- Holds a solenoid coil on its core tube, and keeps water out of the joint between them.
- Datum: the coil's flat steel end face, square to the tube; the can is 45 mm across.
- Tube beyond that face: 23 mm plain up to 5 mm, then M22 x 1.5 from 9 mm to its end at 22 mm. A hand override sits in the tube's end and must stay reachable.
- O-ring, 23 x 2, has to seal against both the tube and the coil's face.
- Tightened to 4 N m, and undone by hand in service, with oily fingers.
- The coil runs hot in continuous duty; splashed oil and water.
- Quantity: 4,000 a year.

At 4 N m the thread is lightly loaded, so a moulded nut in glass-filled PA6 does the work of a turned steel one and doesn't rust. Its thread is formed by a core that unscrews.

The mouth is a 45° cone, 28.6 mm wide and 2.8 mm deep. With the tube and the coil's face it makes a three-sided room of about 3.9 mm², and the ring's section of 3.1 mm² fills some 80 % of it. Tightening therefore wedges the ring against both surfaces at once.

Behind the cone, a bore of about 23.5 mm clears the plain tube up to 7 mm from the coil's face. Then come 15 mm of thread, of which 13 mm engage. The nut is 22 mm long and open at the end, flush with the tube, so the override stays in reach. Twelve ribs, 35.5 mm over all on a 31 mm body, give the fingers a hold.

CAD program (CadQuery, mm):

```python
"""Coil nut."""

from math import radians, tan
import cadquery as cq

MOULD_DRAFT = 0.6
TUBE_D = 23
TUBE_END = 72
NUT_THREAD = (22, 1.5)
CAN_L = 50
NUT_D, NUT_ROOT_D, NUT_COLLAR_D, NUT_COLLAR_L, NUT_L, RIBS, RIB_D = 35.5, 31, 33.5, 7, TUBE_END - CAN_L, 12, 4.4
NUT_SEAT = 2.8


def taper(d, start, end):
    """A moulded round along z, d across at start and narrowing by the draft."""
    length = abs(end - start)
    return cq.Solid.makeCone(
        d / 2,
        d / 2 - length * tan(radians(MOULD_DRAFT)),
        length,
        pnt=cq.Vector(0, 0, start),
        dir=cq.Vector(0, 0, 1 if end > start else -1),
    )


def lead_in(d, mouth, angle):
    """A cone from z = 0 upward, narrowing from mouth to d, with its side at angle to the axis."""
    return cq.Solid.makeCone(mouth / 2, d / 2, (mouth - d) / 2 / tan(radians(angle)))


def turned(profile):
    """A round piece from its half section, as (diameter, z)."""
    return (
        cq.Workplane("XZ")
        .polyline([(d / 2, z) for d, z in profile])
        .close()
        .revolve(360, (0, 0, 0), (0, 1, 0))
    )


rib = taper(RIB_D, NUT_COLLAR_L, NUT_L)
ribs = (
    cq.Workplane("XY")
    .polarArray((NUT_D - RIB_D) / 2, 0, 360, RIBS)
    .eachpoint(lambda loc: rib.moved(loc))
)

result = (
    cq.Workplane(obj=taper(NUT_ROOT_D, NUT_COLLAR_L, NUT_L))
    .union(ribs)
    .union(cq.Workplane(obj=taper(NUT_COLLAR_D, NUT_COLLAR_L, 0)))
    .cut(turned([(NUT_D + 1, NUT_L - 2.5), (NUT_D + 1, NUT_L), (NUT_ROOT_D - 2, NUT_L)]))
    .cut(cq.Workplane("XY").circle(NUT_THREAD[0] / 2).extrude(NUT_L))
    .cut(cq.Workplane(obj=taper(TUBE_D + 0.6, 0, NUT_COLLAR_L)))
    .cut(cq.Workplane(obj=lead_in(TUBE_D, TUBE_D + 2 * NUT_SEAT, 45)))  # wedges the O-ring against both tube and can
)
```
